Lifting the guard on our module puts about 4 N m into a hinge that is screwed to a clear acrylic pane only 6 mm thick. Screws and nuts alone would crack it. Design what goes behind the pane.

Datum: midway between the pane's two rows of holes. There are four 5 mm holes, at x ±42, z ±17. The hinge leaf, 2 mm thick and 102 mm long, lies on the outside, uses the upper pair and ends 6 mm above it; the lower pair is free for you. All screws are M4, put in from the front, and nobody can hold a nut behind. Inside, leave the space above z 40 and beyond x ±60 clear. It can be seen through the pane, so it should look tidy. We make 20 modules a year, one of these in each.

The pane needs its load spread, and the screws need threads that cannot turn. One flat aluminium plate gives both. It is laser cut from 6 mm 6061-T6, tapped in a jig, tumbled and anodised.

I make it 102 mm long, like the hinge leaf, so the pane is backed along the leaf's whole length. It is 48 mm high, which puts 7 mm of plate beyond each row of screws. The corners have a 2 mm radius.

The lower row keeps the plate from prying away. Taken between rows 34 mm apart, 4 N m is 118 N, or 59 N for each of its two screws. The upper screws carry more, as they alone hold the leaf. When the guard is lifted, the leaf pries over its upper edge, 6 mm above them: 4 N m is then 667 N, or 333 N for each. The 6 mm thickness gives M4 one and a half diameters of thread, ample for that.

The model, in build123d:

```python
"""Hinge backing. Spreads the hinge's load over the front pane.

Drawn lying about the brief's datum: y here is the brief's z, and the thickness runs along z.
GUARD_TOP, HINGE_Z, BACKING_SCREW_Z and BACKING_Z are heights above the bench.
"""

from build123d import *

SIDES = (-1, 1)
GUARD_TOP = 210
HINGE_L = 102
KNUCKLE_D = 8
HINGE_SCREW_X = 42
HINGE_SCREWS = (10, 18)
HINGE_Z = GUARD_TOP + KNUCKLE_D / 2
BACKING_H, BACKING_T, BACKING_SCREW_Z = 48, 6, (190, HINGE_Z + HINGE_SCREWS[0])


def holes(d, spots):
    if spots:
        with Locations(*spots):
            Circle(d / 2, mode=Mode.SUBTRACT)


def mirrored(x, ys):
    return [(s * x, y) for s in SIDES for y in ys]


BACKING_Z = sum(BACKING_SCREW_Z) / 2

with BuildPart() as backing:
    with BuildSketch():
        RectangleRounded(HINGE_L, BACKING_H, 2)
        holes(4, mirrored(HINGE_SCREW_X, [z - BACKING_Z for z in BACKING_SCREW_Z]))  # M4
    extrude(amount=BACKING_T)

result = backing.part
```
